At the rear of each drawer in a clothes chest, a panel joins the two sides and holds the rear edge of the drawer's bottom. With 10 kg in the drawer, up to 50 N of the weight comes onto it.

Use the middle of the panel's lower edge, on its front face, as datum. The sides' inner faces are 264 mm either way. They are 12 mm thick and 130 mm high, and have countersunk holes for 4 x 40 mm screws, 40 and 104 mm up and 6 mm behind the datum face. The bottom is a 3 mm sheet with its underside 18 mm up, and it reaches 5.5 mm behind the datum face. A batten 40 mm wide and 15 mm thick supports it from below. The batten butts against the middle of the panel, centred 10.5 mm up, and has a 2.8 mm pilot in its end.

There is 50 mm free behind the datum face. We need 160,000 a year, for dry indoor use.

With only 50 N to carry, this panel is sized by its joints. The side screws enter 6 mm behind the front face, so a 12 mm board puts them in the middle of its thickness. It is MDF, 528 x 130 mm to match the sides, sawn and painted white.

Each end has two 2.8 mm pilots, 30 mm deep. A 40 mm screw spends 12 mm in the side and has 28 mm left, so it doesn't reach the end of its pilot.

The groove is 3.5 mm wide and 6 mm deep, which gives the 3 mm sheet 0.5 mm of play in height and depth. It can run from end to end in one pass, because the sides cover its ends. One countersunk 4.5 mm hole from the rear, 10.5 mm up, takes the batten's screw. Its 8 mm countersink ends 3.5 mm below the level of the groove.

The part in FreeCAD (millimetres):

```python
"""Drawer back, drawn lying on its rear face: y is up, and the front face is on z = 0."""

import FreeCAD as App
import Part
from FreeCAD import Vector

WIDTH = 1200
BOARD = 15
INNER = WIDTH / 2 - BOARD  # from the chest's middle to the inner face of the chest's side
RUNNER_GAP = 12.5
BOX_H = 130
BOX_T = 12
OPENING, BOX_PLAY = INNER - BOARD / 2, 0.5  # the runners take a box 2 wider or narrower than this
BOX_W = OPENING - 2 * RUNNER_GAP - BOX_PLAY
BOX_IN = BOX_W - 2 * BOX_T
BOX_JOINT_Z = (40, 104)  # heights of the side screws
GROOVE_Z = 18
GROOVE_W = 3.5
GROOVE_D = 6
BATTEN_Z = GROOVE_Z - BOARD / 2
PANEL_PILOT = (2.8, 30)
CLEAR_D, SINK_D = 4.5, 8  # clearance and countersink for screws 4

back = Part.makeBox(BOX_IN, BOX_H, BOX_T, Vector(-BOX_IN / 2, 0, -BOX_T))
groove = Part.makeBox(BOX_IN, GROOVE_W, GROOVE_D, Vector(-BOX_IN / 2, GROOVE_Z, -GROOVE_D))
back = back.cut(groove)

for s in (-1, 1):
    for z in BOX_JOINT_Z:
        pilot = Part.makeCylinder(
            PANEL_PILOT[0] / 2,
            PANEL_PILOT[1],
            Vector(s * BOX_IN / 2, z, -BOX_T / 2),
            Vector(-s, 0, 0),
        )
        back = back.cut(pilot)

batten_hole = Vector(0, BATTEN_Z, -BOX_T)
back = back.cut(Part.makeCylinder(CLEAR_D / 2, BOX_T, batten_hole))
back = back.cut(Part.makeCone(SINK_D / 2, 0, SINK_D / 2, batten_hole))

result = back
Part.show(result)
```
